- Carries a drone's control electronics, about 150 g, and lifts out through a hatch as one unit.
- Datum: midway between its two fixing screws; x across, y aft, mm.
- Screws: 2.2 tapping, at x = ±21.5.
- Ledges under both edges: 39 apart at y = -90, 36 at y = 0, 48 at y = 66.
- Hatch opening: about 41 wide at y = -146, 52 at y = -34, 58 at y = 73.
- On the centre line: speed controller 26 × 48 at y = -120; multiplexer 40 × 28 at y = -62; inertial unit 24 × 34 at y = -20; autopilot 36 × 50 at y = 42.
- An aerial stand has four 2.6 pegs at x = ±22, y = 27 and 57.
- Leads drop past at x = ±17, between y = -32 and -10.
- Loads to 3 g. 2 a year.

The hatch decides the outline. The plate is 39 mm wide at the front, 50.4 mm at y = -34 and 56 mm at the back, about 1 mm inside the opening on each side, and still rests on every ledge. It is 219 mm long, with corners rounded to 3 mm.

I use 3 mm plywood. It is stiff for its weight, takes glue and tape, and the laser cuts every opening at once.

Two slots, 22 × 9 mm, let the leads through and leave about 4 mm of wood outside them. The four peg holes are 3.0 mm, for a loose fit with glue.

Under the controller and the autopilot the middle is cut out, 14 × 36 mm and 18 × 32 mm. That saves weight and leaves rims of 6 and 9 mm for sticking them down. Only two screws hold the tray, through 2.4 mm holes, so it comes out quickly.

CAD program (build123d, mm):

```python
"""Tray. The origin is 166 mm aft of the brief's datum, so the screws are at y = -166; the underside is on z = 0."""

from collections import namedtuple
from build123d import *

PLY_T = 3
GLUE = 0.2  # play on each side of a bonded peg in its hole
BOARD_HOLE = 2.4
TRAY_EDGE, TRAY_Z = [(19.5, -312), (25.2, -200), (28, -93)], 6  # it lifts out through the hatch
TRAY_SCREWS = [(-21.5, -166), (21.5, -166)]
CABLE_WAY = (17, -187, 22, 9)  # x, y, length, width
FOAM_T = 3
Unit = namedtuple("Unit", "width length height y z")  # a bought unit on the centre line: its sizes, its middle and its underside
CONTROLLER = Unit(26, 48, 11, -286, TRAY_Z + PLY_T)
AUTOPILOT = Unit(36, 50, 18, -124, TRAY_Z + PLY_T + FOAM_T)
STAND_H = 31
STAND_POSTS = (44, 30)
STAND_PEG = 2.6
SATNAV = Unit(38, 38, 8, AUTOPILOT.y, TRAY_Z + PLY_T + STAND_H)

with BuildPart() as piece:
    with BuildSketch() as outline:
        Polygon(*TRAY_EDGE, *[(-x, y) for x, y in TRAY_EDGE[::-1]], align=None)
        fillet(outline.vertices(), 3)
        with Locations(*TRAY_SCREWS):
            Circle(BOARD_HOLE / 2, mode=Mode.SUBTRACT)
        with Locations((0, CABLE_WAY[1])), GridLocations(2 * CABLE_WAY[0], 0, 2, 1):
            SlotOverall(*CABLE_WAY[2:], rotation=90, mode=Mode.SUBTRACT)
        with Locations((0, SATNAV.y)), GridLocations(*STAND_POSTS, 2, 2):
            Circle(STAND_PEG / 2 + GLUE, mode=Mode.SUBTRACT)
        for unit, rim in ((CONTROLLER, 12), (AUTOPILOT, 18)):
            with Locations((0, unit.y)):
                RectangleRounded(unit.width - rim, unit.length - rim, 5, mode=Mode.SUBTRACT)
    extrude(amount=PLY_T)

result = piece.part
```
